At each of fifteen hinges in a robot hand, 7,500 a year in all, a bevel wheel must be kept from gripped objects, which can press with 30 N, and from a flat cable that loops beside its teeth. The hinge lies along y with x to the back: the wheel is 6.25 mm in radius with teeth from y = -1.9 outward and a 5.6 mm hub, the cable runs from y = -0.5 to 3.5, where it rolls onto a 7.4 mm ring magnet, and its tail leaves on the +y side and sweeps from 40° to 185° off the back, counted over the hinge's free end at +z. The tail, 0.15 mm thick, then folds back over the part and is bonded to the next link. The part stays with two bearing cheeks, whose inner faces are at y = ±5.25 and whose rims have a 5.4 mm radius, and with the drive's face at z = -6.45, from which a pinion 3.75 mm in radius reaches along the z axis to z = -3.95; the next link turns from -20° to 105°, 7.6 mm from the hinge. A silicone adhesive that can be cut holds the part to the cheeks.

Only 1.35 mm lies between the wheel and the next link's sweep. I use a drum about the hinge, 6.5 mm inside and 7.25 outside, so the gaps of about 0.25 and 0.35 mm stay the same at every angle. Where the cable's tail lies on the next link, about 0.2 mm of the outer gap is left. It covers from 25° off the back, over the end and down the palm side to 0.05 mm from the drive's face.

Ledges 1 mm wide sit on the cheeks' rims and take the push. A fence inside, 0.9 mm thick at its root, stands between teeth and cable. Over the wheel, between ledge and fence, I estimate under 0.1 mm of bending at 30 N. Over the cable the drum's edge is free along the gate described below. Taken as an arch 6.5 mm wide between the gate's ends, in damp PA6 of 1,200 MPa, it bends 0.0066 x 30 x 6.9³ / (1,200 x 0.23) = 0.24 mm, and up to three times that if all 30 N bear on the very edge. The tail has 6.5 - 5.4 - 0.15 = 0.95 mm to spare there, so it is not pinched as long as the wall springs back. In PA6 that is not sure: the arch's bending moment is 0.126 x 30 x 6.9 = 26 N mm, which on a section of 6.5 x 0.75² / 6 = 0.61 mm³ makes 43 MPa, and up to three times that, about 130 MPa, with all 30 N on the very edge. Damp PA6 yields at about 45 MPa, so in PA6 the part misses the 30 N at its free edge. It must be moulded in polyarylamide with 50% glass instead, which bears over 200 MPa and is some 15 times as stiff, so that even the edge bends only about 0.05 mm. Both sides are to be tested, the free edge first, since the stress is highest there.

At 7,500 a year an injection mould is right, and glass-filled polyarylamide flows well into a 0.75 mm wall, though it is less tough than PA6. Fence slot and skirt are drafted along one line, 115° off the back, so the part leaves the mould and slides over the hub the same way. One ledge is left out from 37° to 188° for the cable's tail; that gate needs the only slide.

CAD program (CadQuery, mm):

```python
"""Gear guard. Closes a joint's palm side and end over wheel, pinion, magnet and flex loop, at every angle; it takes what bears on the crease, and its fence keeps the flex off the teeth."""

import math
import cadquery as cq

GUARD_IN, GUARD_OUT, GUARD_HALF, LEDGE_END = 6.5, 7.25, 6.3, -4.5  # a drum on the cheeks' rims, from the motor's face round the palm side and the hinge's end to 25° off the back
GUARD_WAY, GUARD_LEAN, GUARD_ROOT_R = 115, 3, 0.2  # it slides on from that angle off the back, and its skirt leans out from that way; the roots of ledges and fence are rounded
FENCE_AT, FENCE_T, FENCE_SLOT, FENCE_END = -1.15, 0.9, 6.2, 2.2  # the drum's wall between teeth and flex; its slot goes over the hub, and its palm leg ends short of the pinion
FLEX_GATE, GATE_EDGE = (37, 188), 5.8  # between these angles one ledge is left out, and the flex's tail swings between that cheek and the drum's overhanging edge
CHEEK_IN = 5.25
CHEEK_R = 5.4
MOTOR_FACE = 6.45
GUARD_SOLE = 0.05 - MOTOR_FACE  # the guard's skirt reaches the motor's face
DRAFT = math.tan(math.radians(1))


def polar(r, angle):
    return r * math.cos(math.radians(angle)), r * math.sin(math.radians(angle))


def guard_side(r):
    """The guard's side view (x, z) out to a radius: a half round, and a straight skirt down to the motor's face."""
    turn = GUARD_WAY + 90 - GUARD_LEAN
    start, (x, z) = polar(r, GUARD_WAY - 90), polar(r, turn)
    return (
        cq.Workplane("XZ")
        .moveTo(*start)
        .threePointArc(polar(r, GUARD_WAY), (x, z))
        .lineTo(x + (z - GUARD_SOLE) * math.tan(math.radians(turn)), GUARD_SOLE)
        .lineTo(0, GUARD_SOLE)
        .lineTo(0, 0)
        .close()
    )


def cheek_seat(side):
    """What a cheek takes from the guard's side view."""
    return (
        cq.Workplane("XZ")
        .workplane(offset=side * (CHEEK_IN - 0.05))
        .moveTo(2 * GUARD_OUT, -2 * GUARD_OUT)
        .lineTo(2 * GUARD_OUT, LEDGE_END)
        .lineTo(CHEEK_R, LEDGE_END)
        .lineTo(CHEEK_R, 0)
        .threePointArc((0, CHEEK_R), (-CHEEK_R, 0))
        .lineTo(-CHEEK_R, LEDGE_END)
        .lineTo(-2 * GUARD_OUT, LEDGE_END)
        .lineTo(-2 * GUARD_OUT, -2 * GUARD_OUT)
        .close()
        .extrude(side * 2)
    )


def flex_gate():
    """The room in which the flex's tail swings: under the drum's edge, and past it."""
    first, last = FLEX_GATE
    gate = cq.Workplane("XZ")
    for y, r in ((CHEEK_IN + 0.05, GUARD_IN), (GATE_EDGE, GUARD_OUT + 1)):
        sector = (
            cq.Workplane("XZ", origin=(0, y, 0))
            .lineTo(*polar(r, first))
            .threePointArc(polar(r, (first + last) / 2), polar(r, last))
            .close()
            .extrude(-20)
        )
        gate = gate.add(sector)
    return gate.combine()


far, half = GUARD_OUT + 0.2, FENCE_SLOT / 2
fence = (
    cq.Workplane("XZ")
    .polyline([
        (-far, -far), (FENCE_END, -far), (FENCE_END, -half - FENCE_END * DRAFT), (-half, -half + half * DRAFT),
        (-half, half - half * DRAFT), (far, half + far * DRAFT), (far, far), (-far, far),
    ])
    .close()
    .extrude(3)
    .edges("|Y")
    .filter(lambda edge: abs(edge.Center().x + half) < 0.01)
    .fillet(half - 0.1)
)
tip = FENCE_T / 2 - 1.1 * far * DRAFT
wedge = (
    cq.Workplane("XY", origin=(0, 0, -far))
    .polyline([
        (-far, FENCE_AT + FENCE_T / 2), (far, FENCE_AT + tip),
        (far, FENCE_AT - tip), (-far, FENCE_AT - FENCE_T / 2),
    ])
    .close()
    .extrude(2 * far)
)
slanted = fence.intersect(wedge).rotate((0, 0, 0), (0, 1, 0), 180 - GUARD_WAY)  # its x points along the slot
wall = (
    guard_side((GUARD_IN + GUARD_OUT) / 2)
    .extrude(3)
    .union(cq.Workplane("XZ").circle(GUARD_IN).extrude(3))
    .intersect(slanted)
)

guard = (
    guard_side(GUARD_OUT)
    .extrude(GUARD_HALF, both=True)
    .cut(guard_side(GUARD_IN).extrude(CHEEK_IN + 0.05, both=True))
    .union(wall)
)
inner_wall = guard.faces().filter(lambda face: 2 * FENCE_T < face.BoundingBox().ylen < 2 * CHEEK_IN + 1)
guard = inner_wall.edges("not |Y").fillet(GUARD_ROOT_R)
for side in (-1, 1):
    guard = guard.cut(cheek_seat(side))
guard = guard.cut(flex_gate())

result = guard
```
